- Guides a pull film past the fixed root of a toy finger and holds it up close to the knuckle.
- Datum: centre of the guide's upper face; x to the fingertip. The knuckle axis is at x = 26, 6 mm above.
- Two cheeks, 2 mm thick and centred at y = ±5.75, rest on the upper face. Each sends a tab 5 mm wide down at x = 0, with necks from 2 mm below the face. Ahead of x = 5.2 the cheeks come lower, 9.5 mm apart.
- Film: 8.8 mm wide, 0.35 mm thick, sliding on the upper face with 9 N of pull. It rises to the rear edge at up to 19°.
- The film turns down by at most 6° over the front end, with the knuckle bent about 36°. At the full 65° it runs straight on, and turns at the next segment's guide.
- The next segment's guide swings back as far as x = 20.
- Quantity: 20,000 a year.

The film turns by at most 6° over the front end and presses there with 2 × 9 × sin 3° = 0.9 N. At the rear edge it turns by up to 19° and presses with 2 × 9 × sin 9.5° = 3 N, but only 2.5 mm behind the tabs. Neither load decides the material. It is 2 mm plywood, whose thickness suits the necks of the cheeks' tabs, with the grain along the overhang. It is laser-cut.

The body is 10 × 18.5 mm, with a slot of 5.2 × 2.2 mm for each tab. From it a tongue 9 mm wide runs forward between the cheeks to x = 16.5, with 3.5 mm left to the swinging guide. It carries the film to 9.5 mm behind the knuckle axis.

The tongue ends in two prongs with a 4 mm gap, and has a 5 × 3 mm cross slot at x = 7.3. That slot is the weakest place: 4 mm of width remains, or 2.7 mm³, and 0.9 N at 9.2 mm gives 3 MPa. Along the grain the plywood bears it.

The part in OpenSCAD (millimetres):

```openscad
// Base guide. The origin is on the lower face; the brief's datum, on the upper face, is at z = 2.

$fn = 96;

PLY = 2;
PLAY = 0.2;  // slot over tab
CHANNEL = 9.5;  // between the cheeks
CHEEK_Y = (CHANNEL + PLY) / 2;
NOSE_WIDE = 9;
GUIDE_TAB = 5;
GUIDE_LONG = 10;
GUIDE_WIDE = 18.5;
GUIDE_ROUND = 2;
PRONGS_HALF = [[0, NOSE_WIDE / 2], [16.5, NOSE_WIDE / 2], [16.5, 2], [11, 2]];  // starts inside the plate
PRONG_ROUND = 1;
PRONG_HOLE = [7.3, 5, 3];  // place, length and width

function both_sides(half) = concat(
    half,
    [for (i = [len(half) - 1 : -1 : 0]) [half[i][0], -half[i][1]]]
);

// rounds the inner corners, then the outer ones
module outline(points, r) {
    offset(r = r) offset(delta = -r)
        offset(r = -r) offset(delta = r)
            polygon(points);
}

module slot(at, length, width, play = PLAY) {
    translate(at)
        square([length + play, width + play], center = true);
}

module cheek_slots(width) {
    for (side = [-1, 1])
        slot([0, side * CHEEK_Y], width, PLY);
}

module guide_plate() {
    offset(r = GUIDE_ROUND)
        square([GUIDE_LONG - 2 * GUIDE_ROUND, GUIDE_WIDE - 2 * GUIDE_ROUND], center = true);
}

module prong_hole() {
    hull()
        for (side = [-1, 1])
            translate([PRONG_HOLE[0], side * (PRONG_HOLE[1] - PRONG_HOLE[2]) / 2])
                circle(d = PRONG_HOLE[2]);
}

module guide() {
    linear_extrude(height = PLY)
        difference() {
            union() {
                guide_plate();
                outline(both_sides(PRONGS_HALF), PRONG_ROUND);
            }
            cheek_slots(GUIDE_TAB);
            prong_hole();
        }
}

guide();
```
